The vessel of a single-use electroporation cuvette holds up to 90 µL between two aluminium electrodes and insulates them at 2.5 kV. Heights are from the feet, on the centre axis.

- Electrodes: sawn H sections 10.5 mm wide, from 2.5 to 24 mm up. Sample faces lie 0.5 mm and contact faces 6.25 mm either side of the axis. Plates are 1.5 mm (sample) and 1.2 mm (contact), the web 3.5 mm. Contact faces stay bare.
- Holder: 12.65 mm square at its smallest, 25 mm deep.
- Cap: round, bore 17.5 mm, skirt 4.8 mm deep below its roof. Four beads on a 16.8 mm circle, 2.76 to 2.96 mm below the roof, with upper flanks at 25 degrees to the axis. Pull up to 30 N.
- At least 15 mm of flat grip between holder and cap.
- A 45 mm long fine tip must reach the last drop.
- Visible contents; no adhesive; gamma to 40 kGy; 0 to 40 °C.
- 1,000,000 a year.

The electrodes must be sealed in without adhesive, so the body is injection moulded round them and shrinks tight. Clear polycarbonate shows the liquid, and a medical grade bears gamma.

The well is 7.5 mm wide, so its ends cover 1.5 mm of each plate edge. At 14.5 mm deep it holds about 100 µL, and a V floor gathers the last drop. A funnel keeps liquid off the electrodes' sawn tops and ends flush with their faces.

Holder, grip and skirt need 25 + 15 + 4.8 = 44.8 mm; the body is 47 mm tall. The fine tip then reaches down 37.5 mm. The column is 12.5 mm square, with a sloped ledge that leads it into the holder.

The collar is 17.2 mm across, so the beads catch by 0.2 mm a side on a 25 degree ramp. When shut, the ramp holds the beads 8.48 mm from the axis, clear of the column's rounded corners at 8.42 mm.

Two foot rails keep the gate off the bench.

The model, in CadQuery:

```python
"""Body."""

from math import radians, sqrt, tan
import cadquery as cq

SIDE = 12.5  # mates with the standard cuvette holder, 12.65 to 13 wide
HEIGHT = 47
DRAFT = 0.5
PIN_DRAFT = 2  # in blind holes and pockets
ROOT_R = 0.3
BASE = 12
BASE_H = 2.2
BASE_R = 0.7
BASE_DRAFT = 3
RAIL_W = 1.9
RAIL_H = 1
LEDGE_H = 0.3
LEDGE_R = 0.7
LEDGE_SLOPE = 30
GAP = 1  # the field is the voltage over this gap
ELECTRODE_W = 10.5
ELECTRODE_H = 21.5
ELECTRODE_R = 0.3
CONTACT_T = 1.2
WORKING_T = 1.5
WEB_T = 3.5
COLUMN_R = 0.8
ELECTRODE_D = (SIDE - GAP) / 2
ELECTRODE_Z = BASE_H + LEDGE_H
ELECTRODE_TOP = ELECTRODE_Z + ELECTRODE_H
ELECTRODE_PLACES = [cq.Location((0, 0, 0), (0, 0, 1), turn) * cq.Location((GAP / 2, 0, ELECTRODE_Z)) for turn in (0, 180)]
PIN_D = 2
PIN_RISE = 1  # beside the web
LIP_DEPTH = 0.5
LIP_H = 0.4
PIN_X = (GAP / 2 + WORKING_T + SIDE / 2 - CONTACT_T) / 2
CORNER_R = 1
BORE = 10  # at the mouth, as in a standard cuvette; the draft narrows it below
BORE_R = 0.4
MOUTH_LEAD = 0.5
FUNNEL_H = 3.6
FUNNEL_R = 3
THROAT_H = 0.5  # the funnel runs on over the working plates and ends flush with their faces
THROAT_R = 0.5
WELL_W = 7.5
WELL_DEPTH = 14.5  # to the point of the V; 90 microlitres stand 1.3 under the plates' top
WELL_V = 2
WELL_ENTRY = 35  # degrees
THROAT_Z = ELECTRODE_TOP + THROAT_H
WELL_Z = ELECTRODE_TOP - WELL_DEPTH
COLLAR_D = 17.2
COLLAR_H = 3
COLLAR_LEAD = 0.4
COLLAR_WALL = 1
RAMP_H = 0.5
RAMP_ANGLE = 25
COLLAR_Z = HEIGHT - COLLAR_H
RING_D = 6.8
RING_Z = 37.4
RING_W = 0.4
RING_DEPTH = 0.2
PANEL_X = 0.6
PANEL_Z = 38.6
PANEL_SLOPE = 7
PANEL_R = 0.4
PANEL_DEPTH = 0.1
LOW_PANEL_X = (-4.5, 1.3)
LOW_PANEL_Z = (12.5, 20)
LOW_PANEL_SLOPE = 5
LOW_PANEL_DEPTH = 0.05
CAP_DRAFT = 1


def lean(height, degrees=DRAFT):
    """How far a sloping wall moves in over a height."""
    return height * tan(radians(degrees))


def make_electrode():
    """A length of the H, with its working face at x = 0."""
    centered = (False, True, False)
    web = cq.Workplane("XY").box(ELECTRODE_D, WEB_T, ELECTRODE_H, centered=centered)
    working = cq.Workplane("XY").box(WORKING_T, ELECTRODE_W, ELECTRODE_H, centered=centered)
    contact = (
        cq.Workplane("XY", origin=(ELECTRODE_D - CONTACT_T, 0, 0))
        .box(CONTACT_T, ELECTRODE_W, ELECTRODE_H, centered=centered)
    )
    # Every corner is rounded for the die
    return web.union(working).union(contact).edges("|Z").fillet(ELECTRODE_R)


def mirrored(half):
    """An outline that is symmetric about the upright axis, from its right half."""
    return half + [(-u, z) for u, z in half[::-1] if u]


def rounded_rectangle(width, depth, radius):
    """A centred rectangle with rounded corners."""
    return cq.Sketch().rect(width, depth).vertices().fillet(radius)


def sample_room():
    """Mouth, chamber, funnel and well: all that the liquid can reach."""
    funnel_top = ELECTRODE_TOP + FUNNEL_H
    # Drafted bore, and a funnel of two slopes that lead into the gap
    funnel = (
        cq.Workplane("XZ", origin=(0, SIDE / 2, 0))
        .polyline(mirrored([(GAP / 2, WELL_Z), (GAP / 2, THROAT_Z), (BORE / 2 - lean(HEIGHT - funnel_top), funnel_top),
                            (BORE / 2, HEIGHT)]))
        .close()
        .extrude(SIDE)
        .edges("|Y").edges(">>Z[2]").fillet(FUNNEL_R)
        .edges("|Y").edges(">>Z[1]").fillet(THROAT_R)
    )
    bore = (
        cq.Workplane("YZ", origin=(-SIDE / 2, 0, 0))
        .polyline(mirrored([(BORE / 2 - lean(HEIGHT - WELL_Z), WELL_Z), (BORE / 2, HEIGHT)]))
        .close()
        .extrude(SIDE)
    )
    room = funnel.intersect(bore).edges("not #Z").fillet(BORE_R)
    # Ends of the well: a V floor, drafted sides and sloped entries above the plates
    well = (
        cq.Workplane("YZ", origin=(-SIDE / 2, 0, 0))
        .polyline(mirrored([(0, WELL_Z), (WELL_W / 2 - lean(WELL_DEPTH - WELL_V), WELL_Z + WELL_V), (WELL_W / 2, ELECTRODE_TOP),
                            (WELL_W / 2 + lean(HEIGHT - ELECTRODE_TOP, WELL_ENTRY), HEIGHT)]))
        .close()
        .extrude(SIDE)
        .edges("|X").edges("not >Z").fillet(THROAT_R)
    )
    # Lead-in at the mouth
    mouth = (
        cq.Workplane("XY", origin=(0, 0, HEIGHT))
        .placeSketch(rounded_rectangle(BORE + 2 * MOUTH_LEAD, BORE + 2 * MOUTH_LEAD, BORE_R + 2 * MOUTH_LEAD))
        .extrude(-2 * MOUTH_LEAD, taper=45)
    )
    return room.intersect(well).union(mouth)


def body_outside():
    """The outer form of the body, before the electrodes and the sample room are taken out."""
    front = (0, -SIDE / 2, 0)
    rim = COLLAR_D / 2
    # Base with the recess between the rails
    recess_w = BASE - 2 * RAIL_W
    recess = (
        cq.Workplane("YZ", origin=(-SIDE, 0, 0))
        .polyline(mirrored([(recess_w / 2, 0), (recess_w / 2 - lean(RAIL_H, BASE_DRAFT), RAIL_H)]))
        .close()
        .extrude(2 * SIDE)
        .edges("|X").edges(">Z").fillet(ROOT_R)
    )
    form = (
        cq.Workplane("XY", origin=(0, 0, BASE_H))
        .placeSketch(rounded_rectangle(BASE, BASE, BASE_R))
        .extrude(-BASE_H, taper=BASE_DRAFT)
        .cut(recess)
        .faces("<Z").edges().fillet(ROOT_R)
    )
    # Ledge, which slopes into the base
    ledge = rounded_rectangle(SIDE, SIDE, LEDGE_R)
    form = form.union(cq.Workplane("XY", origin=(0, 0, BASE_H)).placeSketch(ledge).extrude(LEDGE_H))
    form = form.union(cq.Workplane("XY", origin=(0, 0, BASE_H)).placeSketch(ledge).extrude(-RAIL_H, taper=LEDGE_SLOPE))
    # Column round the electrodes; their contact faces stand proud by their edge radius
    form = form.union(
        cq.Workplane("XY", origin=(0, 0, ELECTRODE_Z))
        .placeSketch(rounded_rectangle(SIDE - 2 * ELECTRODE_R, SIDE, COLUMN_R))
        .extrude(ELECTRODE_H)
    )
    # Chamber
    form = form.union(
        cq.Workplane("XY", origin=(0, 0, ELECTRODE_TOP))
        .placeSketch(rounded_rectangle(SIDE, SIDE, CORNER_R))
        .extrude(COLLAR_Z + RAMP_H - ELECTRODE_TOP)
    )
    # Stepped panel on each clear face
    panel = (
        cq.Workplane("XZ", origin=front)
        .polyline([(PANEL_X, PANEL_Z), (PANEL_X, HEIGHT), (PANEL_X - SIDE, HEIGHT),
                   (PANEL_X - SIDE, PANEL_Z - lean(SIDE, PANEL_SLOPE))])
        .close()
        .extrude(-PANEL_DEPTH)
        .edges("|Y").fillet(PANEL_R)
    )
    form = form.cut(panel).cut(panel.translate((0, SIDE - PANEL_DEPTH, 0)))
    # Fainter panel on the front face, over the plates' edges
    (left, right), (low, high) = LOW_PANEL_X, LOW_PANEL_Z
    rise = lean(right - left, LOW_PANEL_SLOPE)
    low_panel = (
        cq.Workplane("XZ", origin=front)
        .polyline([(left, low), (right, low + rise), (right, high - rise), (left, high)])
        .close()
        .extrude(-LOW_PANEL_DEPTH)
        .edges("|Y").fillet(PANEL_R)
    )
    form = form.cut(low_panel)
    # Ring on the front face
    ring_floor = RING_W / 2 - lean(RING_DEPTH, 30)
    ring = (
        cq.Workplane("XY", origin=(0, 0, RING_Z))
        .polyline([(RING_D / 2 - RING_W / 2, -SIDE / 2), (RING_D / 2 + RING_W / 2, -SIDE / 2),
                   (RING_D / 2 + ring_floor, RING_DEPTH - SIDE / 2), (RING_D / 2 - ring_floor, RING_DEPTH - SIDE / 2)])
        .close()
        .revolve(360, (0, 0, 0), (0, 1, 0))
    )
    form = form.cut(ring)
    # Collar: a lead-in above and a ramp below for the cap's beads
    top = rim - lean(COLLAR_H - RAMP_H - COLLAR_LEAD, CAP_DRAFT)
    collar = (
        cq.Workplane("XZ")
        .polyline([(0, COLLAR_Z), (rim - lean(RAMP_H, RAMP_ANGLE), COLLAR_Z), (rim, COLLAR_Z + RAMP_H),
                   (top, HEIGHT - COLLAR_LEAD), (top - COLLAR_LEAD, HEIGHT), (0, HEIGHT)])
        .close()
        .revolve(360, (0, 0, 0), (0, 1, 0))
    )
    form = form.union(collar)
    # A pocket in the collar's top beside each flat
    pocket_r = rim - COLLAR_WALL
    flat = SIDE / 2
    end = sqrt(pocket_r**2 - flat**2)
    segment = (
        cq.Sketch()
        .arc((flat, -end), (pocket_r, 0), (flat, end))
        .segment((flat, end), (flat, -end))
        .assemble()
        .vertices()
        .fillet(ROOT_R)
    )
    pocket = (
        cq.Workplane("XY", origin=(0, 0, HEIGHT))
        .placeSketch(segment)
        .extrude(COLLAR_WALL - COLLAR_H, taper=PIN_DRAFT)
    )
    for turn in (0, 90, 180, 270):
        form = form.cut(pocket.rotate((0, 0, 0), (0, 0, 1), turn))
    # Groove that the mould's lip leaves over each contact plate
    form = form.cut(
        cq.Workplane("XY", origin=(0, 0, ELECTRODE_TOP))
        .pushPoints([(-(SIDE - LIP_DEPTH) / 2, 0), ((SIDE - LIP_DEPTH) / 2, 0)])
        .box(LIP_DEPTH, ELECTRODE_W - 2 * ELECTRODE_R, 2 * LIP_H)
    )
    # Holes that the mould's pins leave in the floor; each pin is stepped under an edge of the web
    form = form.cut(
        cq.Workplane("XY", origin=(0, 0, RAIL_H))
        .rarray(2 * PIN_X, WEB_T, 2, 2)
        .circle(PIN_D / 2)
        .extrude(ELECTRODE_Z + PIN_RISE - RAIL_H, taper=PIN_DRAFT)
    )
    return form


body = body_outside().cut(sample_room())
electrode = make_electrode().val()
for place in ELECTRODE_PLACES:
    body = body.cut(cq.Workplane(obj=electrode.moved(place)))

result = body
```
